Design the shaft that carries a robot's forearm and turns it ±180°. Datum: the reducer's output face, z forward.

Reducer: centre hole 14, six M6 threads on 32. Bearing: 60 × 95 × 18 at z 102 to 120, fitted from the rear. Forearm: face at z 141, 120 across, spigot 64 × 3, eight M6 screws from the front on 108, and a 6 mm dowel on that circle.

Five leads, 14 mm across as a bundle, coil round the shaft from z 7 to 77. Wound tight, the coil's inner radius is 29.3, over a 0.5 mm slip sleeve. The leads are then clamped with one M4 screw at z 91 and continue inside to the forearm. A 4 mm gauge pin zeroes the axis at z 137.

Loads: 250 Nm bending at the bearing, 74 Nm torque. Enclosed. 400 a year.

The flange is 120 mm wide and the tube only 56, so turning from solid bar would start at almost 13 kg for a part of 1.6 kg. I cast it hollow in ductile iron, which also holds threads and a bearing journal, and turn it.

The 56 mm outside leaves room for the sleeve under the tight coil. The bore is 44 mm. Even with the full 250 Nm, the tube sees 250,000 / 10,670 = 23 MPa before the window is cut, so the window is affordable. It is 26 mm wide, from z 60 to 96. Beside it a shallow flat seats the clamp.

An 8 mm floor takes the reducer's screws, reached through the bore. The bearing's journal ends at a 67 mm shoulder. The front flange is 8 mm thick and tapped through, with a 64 mm recess for the forearm's spigot.

The part in CadQuery (millimetres):

```python
"""J4 shaft."""

import cadquery as cq

FIT, PRESS, LEAD = 0.04, 0.01, 0.5  # off a spigot, interference of a bearing ring (all have C3 play), lead-in chamfer
CLEARANCE = {6: 6.6}

J4_SHAFT_LENGTH = 141
NECK_FLANGE, NECK_SPIGOT, NECK_CIRCLE, SHAFT_FLANGE = 120, 64, 108, 8
SHAFT_WINDOW = (26, 60, 96)  # width, from, to
CLIP_Z, CLIP_WIDTH, CLIP_TAB, CLIP_FLAT = 77, 12, 14, (27, 70, 99)  # the tab runs from the loop to the screw; the flat's height, from, to
WRIST_ZERO_PIN = 4

PILOT_R = (14 - FIT) / 2
BODY_R = 56 / 2
BEARING_R = (60 + PRESS) / 2
SHOULDER_R = 67 / 2
FLANGE_R = NECK_FLANGE / 2
BORE_R, BORE_FLOOR = 44 / 2, 8
SPIGOT_R, SPIGOT_FLOOR = NECK_SPIGOT / 2, 137
FLANGE_Z = J4_SHAFT_LENGTH - SHAFT_FLANGE

# (radius, z), up the outside and down the bore
profile = [
    (0, -3),
    (PILOT_R - LEAD, -3),
    (PILOT_R, -3 + LEAD),
    (PILOT_R, 0),
    (BODY_R - LEAD, 0),
    (BODY_R, LEAD),
    (BODY_R, 101),
    (BEARING_R - LEAD, 101),
    (BEARING_R, 101 + LEAD),
    (BEARING_R, 120),
    (SHOULDER_R - LEAD, 120),
    (SHOULDER_R, 120 + LEAD),
    (SHOULDER_R, FLANGE_Z),
    (FLANGE_R - LEAD, FLANGE_Z),
    (FLANGE_R, FLANGE_Z + LEAD),
    (FLANGE_R, J4_SHAFT_LENGTH - LEAD),
    (FLANGE_R - LEAD, J4_SHAFT_LENGTH),
    (SPIGOT_R + LEAD, J4_SHAFT_LENGTH),
    (SPIGOT_R, J4_SHAFT_LENGTH - LEAD),
    (SPIGOT_R, SPIGOT_FLOOR),
    (BORE_R + LEAD, SPIGOT_FLOOR),
    (BORE_R, SPIGOT_FLOOR - LEAD),
    (BORE_R, BORE_FLOOR),
    (0, BORE_FLOOR),
]
shaft = cq.Workplane("XZ").polyline(profile).close().revolve(360, (0, 0), (0, 1))

# Window in the +y side
width, start, end = SHAFT_WINDOW
window = (
    cq.Workplane("XZ", origin=(0, 0, (start + end) / 2))
    .slot2D(end - start, width, 90)
    .extrude(-2 * BODY_R)
)

# Flat for the clip, and its M4 thread
height, start, end = CLIP_FLAT
flat = cq.Workplane("XY", origin=(height, 0, start)).box(
    2, 2 * CLIP_WIDTH, end - start, centered=(False, True, False)
)
clip_hole = (
    cq.Workplane("YZ", origin=(BORE_R - 1, 0, CLIP_Z + CLIP_TAB))
    .circle(4 / 2)
    .extrude(height - BORE_R + 1)
)

# Screws to the reducer's output
output_holes = (
    cq.Workplane("XY")
    .polarArray(32 / 2, 0, 360, 6)
    .circle(CLEARANCE[6] / 2)
    .extrude(BORE_FLOOR + 1)
)

# M6 threads and a dowel hole in the neck flange
neck = cq.Workplane("XY", origin=(0, 0, J4_SHAFT_LENGTH))
neck_holes = neck.polarArray(NECK_CIRCLE / 2, 22.5, 360, 8).circle(6 / 2).extrude(-SHAFT_FLANGE - 1)
neck_pin = neck.polarArray(NECK_CIRCLE / 2, 135, 360, 1).circle(6 / 2).extrude(-SHAFT_FLANGE - 1)

# Blind hole for the zero pin in the flange's rim; it ends in the drill's point
pin_r, drilled = WRIST_ZERO_PIN / 2, 8 + 1
zero_hole = (
    cq.Workplane("YZ", origin=(0, -FLANGE_R, J4_SHAFT_LENGTH - SHAFT_FLANGE / 2))
    .polyline([(0, 0), (0, pin_r), (drilled, pin_r), (drilled + 0.6 * pin_r, 0)])
    .close()
    .revolve(360, (0, 0), (1, 0))
)

result = (
    shaft.cut(window)
    .cut(flat)
    .cut(output_holes)
    .cut(neck_holes)
    .cut(clip_hole)
    .cut(neck_pin)
    .cut(zero_hole)
)
```
